We need the rigid backing behind the rubber bumper of a small warehouse vehicle. Measure x from the centreline, y forward from the drive axle, z from the floor.

- Body outline: 500 wide, front at y 370, front corners cut 95 x 95 and blended at R80.
- A 2 mm nose cover follows the outline and needs a 2 mm gap behind it. The bumper on it covers z 44 to 80, from y 195.5 round to the other side.
- The frame's 4 mm steel plate above has its underside at z 107 and its edge 6 mm inside the outline. A 10 mm slot in it at x 116, open to the front, reaches back to y 352.
- The cover's M4 screws need threads at z 91: x ±52 in front, y 215 on both sides.
- A 3 mm lead enters at x 116, z 62, rises 12 mm inside the outline, and must come away forwards with the cover.

The wheels' grip limits a steady push on the bumper to 400 N; a blow at speed goes beyond that. Indoor use; 200 a year.

The beam has to follow the cover at a constant distance and stay stiff below the one plate that can hold it. I take a 4 mm S235 strip, laser cut flat and rolled through 45° at four corners. Its outer face lies 4 mm inside the outline, which leaves the 2 mm gap.

It reaches from z 44, the bumper's lower edge, to z 107, where its top edge is welded to the plate. A 400 N push at z 62 acts 45 mm below that weld. Spread over 100 mm of beam, this gives 18 Nm / 267 mm³ = 67 MPa, against a yield of 235. A blow at speed is to be tested.

Four M4 holes are tapped straight into the 4 mm wall. A 10 mm slot at x 116, open at the top and reaching down to z 57, lets the rising lead leave forwards with the cover. The strip is coated together with the welded frame.

CAD program (build123d, mm):

```python
"""Bumper beam. Hangs from the front plate's edge, and backs the skin behind the whole bumper, once that has sprung in by the allowance. The 3 mm lead leaves forwards with the cover through the beam's slot."""

from collections import namedtuple
from functools import cache
from math import radians, tan
from build123d import *

WIDTH, LENGTH = 500, 740
CORNER_R, NOSE_CHAMFER = 80, 95
SEAM_Y, SEAM = 195, 1
SKIN = 2
FIT = 2  # the allowance between the welded covers and the welded frame: all round, and up and down at the screws
SIDE, END = WIDTH / 2, LENGTH / 2
BUMPER_Z = 62
BUMPER_H = 36
STRIP_LEAD_X = 116
STRIP_WAY = 10
NOSE_SCREW_X, NOSE_SCREW_Z = 52, 91
NOSE_SIDE_SCREW_Y = 215
PLATE = 4
FRAME_INSET = SKIN + FIT
CASTER_H, CASTER_T = 105, 6
PLATE_TOP = CASTER_H + CASTER_T
FRONT_UNDER = PLATE_TOP - PLATE
X, Y, Z = Vector(1, 0, 0), Vector(0, 1, 0), Vector(0, 0, 1)
SIDES = (1, -1)
CUT = Mode.SUBTRACT
Drill = namedtuple("Drill", "at along d depth kind sink", defaults=("plain", 0))


def seat(at, out):
    """A place on a face whose normal is out."""
    out = Vector(out).normalized()
    return Location(Plane(origin=at, x_dir=X if abs(out.Z) > 0.999 else Z.cross(out), z_dir=out))


def slab(w, h, r, zs, places=((0, 0),), plane=Plane.XY, mode=Mode.ADD):
    """A rectangle with round corners, extruded; r of half its height makes a slot."""
    with BuildSketch(plane.offset(zs[0])) as outline:
        with Locations(*places):
            SlotOverall(w, h) if r == h / 2 else RectangleRounded(w, h, r)
    extrude(outline.sketch, zs[1] - zs[0], dir=plane.z_dir, mode=mode)


def turned(*profile, plane=Plane.XY, mode=Mode.ADD):
    """A revolve of the closed profile [(diameter, z), ...] about the plane's normal."""
    with BuildSketch(Plane(plane.origin, plane.x_dir, -plane.y_dir)) as section:
        Polygon(*[(d / 2, z) for d, z in profile], align=None)
    revolve(section.sketch, Axis(plane.origin, plane.z_dir), mode=mode)


def drill(drills):
    """Plain, tapped, reamed and countersunk holes; a blind one ends in the drill's point."""
    for h in drills:
        mouth = [(h.sink, 0), (h.d, (h.sink - h.d) / 2)] if h.sink else [(h.d, 0)]
        tip = h.depth + 0.3 * h.d * ("blind" in h.kind)
        turned((0, 0), *mouth, (h.d, h.depth), (0, tip), plane=Plane(seat(h.at, h.along)), mode=CUT)


@cache
def plan(inset):
    """The body's outline from above, moved inward."""
    x, y, cut = SIDE - inset, END - inset, NOSE_CHAMFER - inset * (1 - tan(radians(22.5)))
    with BuildSketch() as outline:
        Polygon((-x, -y), (x, -y), (x, y - cut), (x - cut, y), (cut - x, y), (-x, y - cut), align=None)
        fillet(outline.vertices(), CORNER_R - inset)
    return outline.sketch


def band(outer, inner, ys):
    """What lies between two insets of the outline, and between two stations along the body."""
    with BuildSketch() as strip:
        add(plan(outer))
        if inner is not None:
            add(plan(inner), mode=CUT)
        with Locations((0, sum(ys) / 2)):
            Rectangle(2 * WIDTH, ys[1] - ys[0], mode=Mode.INTERSECT)
    return strip.sketch


def layer(sketch, zs, mode=Mode.ADD):
    extrude(Plane.XY.offset(zs[0]) * sketch, zs[1] - zs[0], dir=Z, mode=mode)


NOSE_SPAN = (SEAM_Y + SEAM / 2, LENGTH)
NOSE_FACE = Plane(seat((0, END, 0), Y))
NOSE_SCREWS = [((s * NOSE_SCREW_X, END, NOSE_SCREW_Z), Y) for s in SIDES] + [((s * SIDE, NOSE_SIDE_SCREW_Y, NOSE_SCREW_Z), s * X) for s in SIDES]


def skin_taps(screws, t):
    return [Drill(Vector(at) - out * FRAME_INSET, -out, 4, t, "tap") for at, out in screws]


BEAM_HOLES = skin_taps(NOSE_SCREWS, PLATE)

with BuildPart() as beam:
    layer(band(FRAME_INSET, FRAME_INSET + PLATE, NOSE_SPAN), (BUMPER_Z - BUMPER_H / 2, FRONT_UNDER))
    slab(STRIP_WAY, 2 * (FRONT_UNDER - BUMPER_Z) + STRIP_WAY, 4, (-FRAME_INSET - PLATE, -FRAME_INSET), [(-STRIP_LEAD_X, FRONT_UNDER)], NOSE_FACE, CUT)
    drill(BEAM_HOLES)

result = beam.part
```
